Two 21 kg batteries stand one behind the other in a driverless tugger, and this part holds both down with about 100 N each. Two upright M6 rods on the vehicle's centre line, 197 mm apart, pull it down by hand-turned nuts onto tubes that end 7 mm above the batteries' tops. Measured rearward from the front rod, the batteries' middles lie at 107 and 287 mm, where foam pads 40 mm wide and 60 mm long, 7 mm thick when squeezed, go between. The battery poles stand 135 mm either side of the centre line and must stay well clear of it. The vehicle works indoors among dust and some damp. Yearly need: 30.

The rear battery's middle lies 90 mm behind the rear rod, so the part is a beam with an overhang. At the rear rod the moment is 100 × 0.09 = 9 N m.

A flat strip of 1.5 mm would simply bend: 50 × 1.5²/6 is 19 mm³, or 480 MPa. With its long edges folded up to 12 mm, the same sheet has about 115 mm³ at the rod's hole, and the stress falls to about 79 MPa. DC01 folds easily and carries that.

The channel is 50 mm wide, so the 40 mm pads lie fully on its flat underside. It is 338 mm long, from 16 mm ahead of the front rod to 5 mm behind the rear pad. The poles' centres are 110 mm from its edges.

Two 6.6 mm holes pass the rods. The flanges point up, away from the batteries. It is zinc-plated after folding, against damp.

The model, in FreeCAD:

```python
"""Battery strap. A channel that presses a foam pad on the middle of each battery; the tube on the rear rod keeps the batteries apart.
The origin lies on the floor, on the vehicle's centre line and 398 mm ahead of the front rod; y points to the rear and z up."""

import FreeCAD as App
import Part
from FreeCAD import Vector

PIPE_D = 28
PIPE_R = PIPE_D / 2
LOW_Z = 140
THIN = 1.5
CLEAR = {3: 3.4, 4: 4.5, 5: 5.5, 6: 6.6, 8: 9, 10: 11}
BASE_Z = LOW_Z + PIPE_R
BOX_FLOOR_Z = BASE_Z + THIN
BATTERY = (350, 166, 175)
BATTERY_YS = (505, 685)
BATTERY_TOP_Z = BOX_FLOOR_Z + BATTERY[2]
STRAP_W = 50
STRAP_H = 12
STRAP_YS = (382, 720)
STRAP_PAD = 7
STRAP_Z = BATTERY_TOP_Z + STRAP_PAD
TIE_YS = (398, sum(BATTERY_YS) / 2)


def rounded_block(x, z0, z1, r):
    """A block from -x to x over the strap's length, with its two long bottom edges rounded."""
    length = STRAP_YS[1] - STRAP_YS[0]
    block = Part.makeBox(2 * x, length, z1 - z0, Vector(-x, STRAP_YS[0], z0))
    edges = [e for e in block.Edges
             if abs(e.CenterOfMass.z - z0) < 0.01 and abs(abs(e.CenterOfMass.x) - x) < 0.01]
    return block.makeFillet(r, edges)


x, top = STRAP_W / 2, STRAP_Z + STRAP_H
# bent square at its corners, inner radius THIN
strap = rounded_block(x, STRAP_Z, top, 2 * THIN)
strap = strap.cut(rounded_block(x - THIN, STRAP_Z + THIN, top, THIN))
for y in TIE_YS:
    strap = strap.cut(Part.makeCylinder(CLEAR[6] / 2, THIN + 2, Vector(0, y, STRAP_Z - 1)))

result = strap.removeSplitter()
Part.show(result)
```
